Design the cover for the battery opening in the rear of an indoor robot's drum-shaped base, 60 a year. The opening is 270 mm wide, measured straight across, and 120 mm high with 9 mm corners, in a wall of 250 mm outside radius. Behind its left and right edges are ledges with a seating face at 246.85 mm radius and M4 threads at 30.5° either side of the middle, 40 mm above and below it. The cover should lie flush with the drum, carries no load beyond a knock, and comes off whenever the battery is changed.

The cover curves in one direction only, so it needs no forming tool of its own. It is laser-cut from 3 mm ABS with its holes, bent hot over a simple form and painted. Resting on the ledges at 246.85 mm, the 3 mm sheet ends at 249.85, flush with the drum to 0.15 mm.

It spans 65° and is 119 mm high. That leaves 0.5 mm at top and bottom and nearly 0.8 at each side, enough for paint and for the spread of hot bending. The corners repeat the opening's 9 mm radius.

The four holes are 5.5 mm for M4 screws. The 0.75 mm of play on each side lets the fitter centre the cover in its gap before tightening, and a 7.6 mm button head still covers the hole.

The model, in CadQuery:

```python
"""Hatch, about the drum's axis: its middle points to -y, and z = 0 is at half its height."""

import cadquery as cq

WALL = 3
BOND = 0.15
BASE_R = 250
HATCH_SIZE = (270, 120)
HATCH_ARC = 65
HATCH_PLAY = 0.5
HATCH_SCREWS = (30.5, 80)  # angle, height
CLEAR = {2: 2.4, 2.5: 2.9, 3: 3.4, 4: 4.5, 5: 5.5, 6: 6.6, 8: 9}
SIDES = (1, -1)

HATCH_R, HATCH_H, HATCH_CORNER = BASE_R - BOND, HATCH_SIZE[1] - 2 * HATCH_PLAY, 9


def make_hatch():
    # Part of a ring about the drum's axis, centred on -y
    hatch = (
        cq.Workplane("XZ")
        .moveTo(HATCH_R - WALL / 2, 0)
        .rect(WALL, HATCH_H)
        .revolve(HATCH_ARC, (0, 0, 0), (0, 1, 0))
        .rotate((0, 0, 0), (0, 0, 1), -90 - HATCH_ARC / 2)
        .edges("%LINE and (not |Z)")
        .fillet(HATCH_CORNER)
    )

    holes = (
        cq.Workplane("XZ", origin=(0, -BASE_R, 0))
        .pushPoints([(0, j * HATCH_SCREWS[1] / 2) for j in SIDES])
        .circle(CLEAR[5] / 2)
        .extrude(-2 * WALL)
    )
    for i in SIDES:
        hatch = hatch.cut(holes.rotate((0, 0, 0), (0, 0, 1), i * HATCH_SCREWS[0]))
    return hatch


result = make_hatch()
```
